Background: a gantry's bridge is lifted onto two legs and must come off again for transport. This part is the bridge's bearing face on a leg.

Requirements, with x = 0, y = 0 midway between the leg's two posts and x pointing outward:
- Above it lie two steel box beams, 250 mm wide, centred on y = ±475; their ends are at x = 125.
- Below it lies the leg's head plate, x from −290 to 125, y ±600, 20 mm thick. Eight M20 × 40 screws come up through it at (90, ±570), (−250, ±570), (−250, ±280) and (−170, ±120).
- Cables pass at (0, ±415) through 50 mm openings; a rubber bush lines each one that is used.
- Load: 10 kN down and up to 13 kN along the travel.
- The bridge must return to the same place after removal.
- Beam undersides are 23 mm above the head plate.
- 50 a year.

A flat plate in S235 does this, cut by laser and welded under the beams. It covers the head plate fully, 415 × 1,200 mm, so the joint bears over its whole area.

Welding two beams to it will bow it. It is therefore cut 2 mm thicker and faced to 23 mm afterwards. The M20 threads are tapped then too. Four of them, at y = ±570, lie under the beams: there the core drill goes on through the beam's 8 mm wall, so that the tap can run out and the thread is full over all 23 mm. A 40 mm screw through the 20 mm head plate leaves 20 mm in the thread, one full diameter, so no nuts are needed inside the beams.

The screws clamp but don't locate, as they have clearance in the head plate. Two 16 mm dowels at (−90, ±280) bring the bridge back to its place. Their holes are reamed through this plate and into the leg's in one pass, once the bridge is aligned. The outline and the cable openings are as cut, with a 0.5 mm chamfer on the outline.

CAD program (FreeCAD, mm):

```python
"""Bridge pad."""

import FreeCAD as App
import Part
from FreeCAD import Vector

EDGE_BREAK = 0.5


def grid(us, vs):
    return [(u, v) for u in us for v in vs]


def both(*values):
    return [sign * value for value in values for sign in (-1, 1)]


PIN_D = 16
CABLE_HOLE = 50
BOX = 250
POST_Y = 415
PAD_T = 23
HEAD_X = (-290, BOX / 2)
BRIDGE_WIDE = 1200
HEAD_BOLTS, HEAD_PINS = [*grid([90], both(570)), *grid([-250], both(570, 280)), *grid([-170], both(120))], grid([-90], both(280))
POST_CABLES = grid([0], both(POST_Y))


def round_holes(d, places):
    return [Part.makeCylinder(d / 2, PAD_T + 2, Vector(x, y, -1)) for x, y in places]


def make_bridge_pad():
    pad = Part.makeBox(HEAD_X[1] - HEAD_X[0], BRIDGE_WIDE, PAD_T, Vector(HEAD_X[0], -BRIDGE_WIDE / 2, 0))
    pad = pad.makeFillet(5, [edge for edge in pad.Edges if edge.BoundBox.ZLength > PAD_T / 2])
    pad = pad.makeChamfer(EDGE_BREAK, [edge for edge in pad.Edges if edge.BoundBox.ZLength < PAD_T / 2])
    return pad.cut(round_holes(CABLE_HOLE, POST_CABLES) + round_holes(20, HEAD_BOLTS) + round_holes(PIN_D, HEAD_PINS))


result = make_bridge_pad()
Part.show(result)
```
